- The operator steers a stage spotlight by it, in the dark and for whole shows, and also lifts the lamp by it.
- It sits on the flat underside of a sheet-metal control box, 138 mm wide.
- Mounting: two M6 threads behind the sheet, 117 mm apart, reached from the handle's side. Two screw heads, 8 mm wide and 3 mm high, stand on the same face 25 mm each side of the middle.
- Room: no more than 38 mm down from the mounting face, so that the lamp can be set down flat.
- Steering: 25 N. Lifting: 150 N across the handle, square to the line of the screws.
- Four fingers must go through.
- Warm to the touch, no sharp edges; 1,500 a year.

A hand holds this for hours, so plastic suits better than metal. I choose PA6 with 30% glass, injection-moulded.

It is a bow 134 mm long, 26 wide and 36 high. The opening is 98 mm wide at the base and 27 mm high, enough for four fingers, and it clears the two screw heads. The grip is a channel with walls of about 3 mm, open towards the fingers: a solid bar would sink and cool slowly. Across the grip, 150 N on a 98 mm span gives 3.7 N m, or about 6 MPa, which is little for this material.

The screws go in from below. Pockets, open at the ends, let each head sit on a foot 14.5 mm thick, so a short M6 screw does. The feet are cored from the mounting side into ribs to keep the walls even.

The long outer faces have 2 degrees of draft, the ends 4, the pockets 1, and the outer corners are rounded to 12 mm for the palm.

Left square, the long edges of the grip and the rims of the channel and the pockets would press into the hand, where the brief wants no sharp edges. So the long edges, on the palm's side and round the opening, are rounded to 1.5 mm and the rims to 1 mm; the walls, 2.6 mm at their thinnest there, have room for both. The pocket floors meet their walls in a 1 mm radius, so that each rim is rounded without a break, and a 12 mm washer still lies flat.

The model, in CadQuery:

```python
"""Handle, drawn upside down: the mounting face is z = 0, and z points down from the box."""

import cadquery as cq

CLEAR = {3: 3.4, 4: 4.5, 5: 5.5, 6: 6.6, 8: 8.5}  # clearance holes
handle_l = 134
handle_w = 26
handle_h = 36
handle_pitch = 58.5
handle_foot = 14.5


def rounded(length, width, radius):
    """A rectangle with rounded corners."""
    return cq.Sketch().rect(length, width).vertices().fillet(radius)


def side_profile(length, height, radius, depth):
    """A trapezoid standing on the ground, rounded at the top, extruded both ways."""
    side = cq.Sketch().trapezoid(length, height, 86).vertices(">Y").fillet(radius)
    return (
        cq.Workplane("XZ", origin=(0, 0, height / 2))
        .placeSketch(side)
        .extrude(depth, both=True)
    )


def handle_arch():
    """The opening for the fingers."""
    return side_profile(2 * handle_pitch - 19, handle_h - 9, 8, 2 * handle_w)


handle = (
    cq.Workplane("XY")
    .rect(2 * handle_l, handle_w)  # the side profile cuts it to length
    .extrude(handle_h, taper=2)
    .intersect(side_profile(handle_l, handle_h, 12, handle_w))
    .cut(handle_arch())
    .faces("<Y or >Y")
    .edges("not <Z")  # all but those on the box
    .fillet(1.5)
)

# open pockets for the screw heads
pockets = (
    cq.Workplane("XY", origin=(0, 0, handle_foot))
    .rarray(2 * (handle_pitch + 4), 1, 2, 1)
    .placeSketch(rounded(24.5, 17.5, 2))
    .extrude(handle_h, taper=-1)
    .faces("<Z")
    .edges()
    .fillet(1)
)
handle = handle.cut(pockets)

# hollow grip
grip = (
    cq.Workplane("XY")
    .placeSketch(rounded(2 * handle_pitch - 22, handle_w - 6, 2))
    .extrude(handle_h - 3, taper=2)
)
handle = handle.cut(grip)

# rims of the pockets and the grip: each is smooth all round, so one edge leads the rounding
rims = [(-50, 0, handle_h), (50, 0, handle_h), (0, handle_w / 2 - 4, handle_h - 9)]
for rim in rims:
    handle = handle.edges(cq.selectors.NearestToPointSelector(rim)).fillet(1)

# ribbed feet
middle = (
    cq.Workplane("XY")
    .rarray(2 * handle_pitch - 1, 1, 2, 1)
    .placeSketch(rounded(12, 7.2, 1.5))
    .extrude(handle_foot - 3.5, taper=1)
)
outer = (
    cq.Workplane("XY")
    .rarray(2 * handle_pitch - 1, 16.2, 2, 2)
    .placeSketch(rounded(12, 4, 1.5))
    .extrude(handle_foot - 3.5, taper=1)
)
handle = handle.cut(middle).cut(outer)

screws = (
    cq.Workplane("XY")
    .rarray(2 * handle_pitch, 1, 2, 1)
    .circle(CLEAR[6] / 2)
    .extrude(handle_foot)
)
handle = handle.cut(screws)

result = handle
```
